A mower's cutting deck hangs on two parallel links. This part joins the cranks on the links, so that the rear link follows the front one even when all the link pivots lie in one line.

Measure from the front crank pin's centre, along the line to the rear one.
- Pins: 7.96 mm, 150 mm apart, turning through some 40°.
- Width along the pins: 3.5 mm between the crank's face and the pin's retainer.
- With the deck fully up, the front link's end rises to 1.4 mm above the line of pins, from 99 to 114 mm along. A steel roof lies 10 mm above the line.
- Load: a jammed deck lets the lift drive put 15 N m into the rear crank, on a lever of 31.8 mm. That is 470 N of pull.
- Damp, with grass and fertiliser.

5,000 a year.

A flat bar with two holes does this, except that the raised link gets in the way of a straight one. So I blank it from 3 mm DC01 sheet, where a bent outline costs no more than a straight one. Both holes are pierced in the same stroke, which keeps their spacing.

The eyes reach 9 mm round the pins. Between them the bar is 6.5 mm high and lies from 2.5 to 9 mm above the line of pins. It clears the link by 1.1 mm and the roof by 1.

The arch costs strength, since the pull acts 5.75 mm off the bar's middle. Direct stress is 470/(3 × 6.5) = 24 MPa. Bending adds 470 × 5.75/21.1 = 128 MPa. The sum, 152 MPa, is below the 200 MPa or so at which such sheet usually yields, and only a jam reaches it.

The holes are 8.1 mm, for easy turning. Zinc plating protects the cut edges.

The part in OpenSCAD (millimetres):

```openscad
// Tie rod.

$fn = 96;

PIVOTS_Y = [-104, 46];
PIN_HOLE = 8.1;
TIE_T = 3;
TIE_LONG = PIVOTS_Y[1] - PIVOTS_Y[0];
// x, y and corner radius
TIE = [
    [TIE_LONG + 9, -9, 8],
    [TIE_LONG + 9, 9, 8],
    [-9, 9, 8],
    [-9, -9, 8],
    [7, -9, 8],
    [28, 2.5, 10],
    [TIE_LONG - 24, 2.5, 10],
    [TIE_LONG - 7, -9, 8]
];  // arched over the raised front link
eps = 0.01;

function xy(p) = [p[0], p[1]];
function unit(v) = v / norm(v);

// Arc of radius r that rounds corner p between its neighbours before and after.
function corner(before, p, after, r) =
    let (
        a = unit(p - before),
        b = unit(after - p),
        turn = atan2(cross(a, b), a * b),
        side = sign(turn),
        start = p - a * r * tan(abs(turn) / 2),
        centre = start + side * r * [-a[1], a[0]],
        steps = ceil($fn * abs(turn) / 360)
    )
    [for (i = [0:steps])
        let (t = turn * i / steps)
        centre + side * r * ([a[1], -a[0]] * cos(t) + a * sin(t))];

module flat(outline) {
    n = len(outline);
    polygon([
        for (k = [0:n - 1])
            each corner(
                xy(outline[(k + n - 1) % n]),
                xy(outline[k]),
                xy(outline[(k + 1) % n]),
                outline[k][2]
            )
    ]);
}

module tie() {
    difference() {
        linear_extrude(TIE_T) flat(TIE);
        for (x = [0, TIE_LONG])
            translate([x, 0, -eps])
                cylinder(d = PIN_HOLE, h = TIE_T + 2 * eps);
    }
}

tie();
```
